Sixty pieces a year are needed of the gear that drives a 500 kg carriage along a fixed rack.

- Datum: the shoulder, 35 mm across, of the reducer's output shaft.
- Shaft: 25 mm diameter, 38.5 mm long from the shoulder, with an 8 × 7 × 32 key sunk 4 mm.
- An M8 screw and a 34 mm washer at the shaft's end draw the gear against the shoulder.
- Rack: module 3, 20° pressure angle, 30 mm wide. It lies between 6 and 36 mm from the shoulder. Its pitch line is 37.5 mm from the shaft's axis.
- Force at the rack: 2.9 kN continuous, 7 kN peak, in both directions.
- Oil is fed to the teeth; fine chips may get in.

A pitch radius of 37.5 mm at module 3 means 25 teeth. The toothed part is 35 mm wide and overlaps the rack by 2 mm above and 3 mm below. A 50 mm hub, 4 mm high, fills the distance to the shoulder. The whole is 39 mm long, half a millimetre more than the shaft, so the end washer clamps the gear and not the shaft.

At 7 kN, over the rack's 30 mm, the tooth root sees about 7,000/(30 × 3 × 0.34) = 229 MPa, reversing. The torque is 262 N m. The key alone would then bear 21 kN on 24 by 3 mm, or 290 MPa. I therefore make the bore 0.02 mm under size, so that the gear goes on warm and the shrink fit shares the load.

Both figures ask for 42CrMo4, hardened and tempered. The blank is turned, the keyway broached, the teeth hobbed, and the bore ground last.

CAD program (build123d, mm):

```python
"""Track pinion. z = 0 is the end that the washer clamps; the reducer's shoulder, the brief's datum, is at z = 39."""

import math
from collections import namedtuple
from types import SimpleNamespace as Size
from build123d import *

Key = namedtuple("Key", "width height length sunk")


def polar(r, angle, about=(0, 0)):
    return about[0] + r * math.cos(math.radians(angle)), about[1] + r * math.sin(math.radians(angle))


def both(half, middle=0):
    return middle - half, middle + half


TRACK_KEY = Key(8, 7, 32, 4)
LEAD_IN = 0.5
LIGHT_PRESS = 0.02
RACK = Size(module=3, side=30, pitch=125, bolt_x=55, sunk=9, length=2000)
PINION = Size(teeth=25, play=0.04, bore=25, face=35, height=39, hub=50, z=164)
CUT = Mode.SUBTRACT
PLANES = {"X": Plane.YZ, "Y": Plane.XZ, "Z": Plane.XY}
WAYS = {sign + axis: Vector(*[float(sign + "1") * (axis == a) for a in "XYZ"]) for sign in "+-" for axis in "XYZ"}
Turned = namedtuple("Turned", "outside inside", defaults=((),))  # (diameter, z) from one end to the other


def level(axis, at):
    return PLANES[axis].offset(-at if axis == "Y" else at)


def seat(way, at=0, pair=(0, 0)):
    """A place at that level and pair, with its z along `way`."""
    plane = level(way[1], at)
    return Plane(plane.from_local_coords(tuple(pair)), x_dir=plane.x_dir, z_dir=WAYS[way]).location


def outline(points, corner=0):
    area = sum(a[0] * b[1] - a[1] * b[0] for a, b in zip(points, [*points[1:], points[0]]))
    with BuildSketch() as sketch:
        Polygon(*(points if area > 0 else points[::-1]), align=None)
        if corner:
            fillet(sketch.vertices(), corner)
    return sketch.sketch


def oblong(a0, a1, b0, b1, corner=0):
    return outline([(a0, b0), (a1, b0), (a1, b1), (a0, b1)], corner)


def half_tooth(module, teeth, play, radius):
    """Half the angle that a 20 degree involute tooth fills at that radius."""
    pitch, pressure = module * teeth / 2, math.radians(20)
    there = math.acos(min(pitch * math.cos(pressure) / radius, 1))
    return math.degrees((module * math.pi - play) / 4 / pitch + math.tan(pressure) - pressure - math.tan(there) + there)


def tooth_gaps(module, teeth, play):
    """What the hob takes from a blank; a tooth stands on +x."""
    pitch = module * teeth / 2
    root, tip = pitch - 1.25 * module, pitch + module
    start = max(root, pitch * math.cos(math.radians(20)))
    edges = []
    for k in range(teeth):
        up, down, following = ([polar(r, 360 * n / teeth + side * half_tooth(module, teeth, play, r)) for r in (root, start, pitch, tip)] for n, side in ((k, -1), (k, 1), (k + 1, -1)))
        edges += [Edge.make_three_point_arc(*up[1:]), Edge.make_line(up[3], down[3]), Edge.make_three_point_arc(*down[:0:-1]), Edge.make_line(down[0], following[0])]
        if start > root:
            edges += [Edge.make_line(*up[:2]), Edge.make_line(*down[:2])]
    return Face(Wire.make_circle(tip + 1), [Wire(edges)])


def tip_circle(module, teeth):
    return module * (teeth + 2)


def prism(sketch, axis, start, end, mode=Mode.ADD):
    extrude(level(axis, min(start, end)) * sketch, abs(end - start), dir=WAYS["+" + axis], mode=mode)


def block(x, y, z, mode=Mode.ADD):
    prism(oblong(*x, *y), "Z", *z, mode)


def revolved(profile, axis="Z", pair=(0, 0), mode=Mode.ADD):
    """Turns (radius, height) about the axis that passes through the pair."""
    place = seat("+" + axis, 0, pair)
    revolve(place * (Plane.XZ * outline(profile)), Axis(place.position, WAYS["+" + axis]), mode=mode)


def stepped(start, *steps, inside=False, lead=LEAD_IN):
    """The line of a shaft or bore from steps (diameter, end), with a lead-in on every outer corner."""
    sign, line = -1 if inside else 1, []
    for k, (d, end) in enumerate(steps):
        rises = [sign * (d - steps[n][0]) / 2 if 0 <= n < len(steps) else math.inf for n in (k - 1, k + 1)]
        first, last = (min(lead, max(rise, 0), (end - start) / 3) if d else 0 for rise in rises)
        line += [(d - 2 * sign * first, start), (d, start + first), (d, end - last), (d - 2 * sign * last, end)]
        start = end
    return [p for k, p in enumerate(line) if not k or math.dist(p, line[k - 1]) > 1e-6]


def bored(start, *steps, lead=LEAD_IN):
    return stepped(start, *steps, inside=True, lead=lead)


def turn(shape):
    inside = shape.inside or [(0, shape.outside[0][1]), (0, shape.outside[-1][1])]
    revolved([(d / 2, z) for d, z in [*shape.outside, *inside[::-1]]])


def keyway_top(key, d):
    return d / 2 + key.height - key.sunk + 0.2


def keyway(key, d, start, end):
    block((0, keyway_top(key, d)), both(key.width / 2), (start, end), CUT)


def track_pinion_blank():
    return Turned(stepped(0, (tip_circle(RACK.module, PINION.teeth), PINION.face), (PINION.hub, PINION.height)), bored(0, (PINION.bore - LIGHT_PRESS, PINION.height)))


with BuildPart() as pinion:
    turn(track_pinion_blank())
    prism(tooth_gaps(RACK.module, PINION.teeth, PINION.play), "Z", 0, PINION.face, CUT)
    keyway(TRACK_KEY, PINION.bore, 0, PINION.height)

result = pinion.part
```
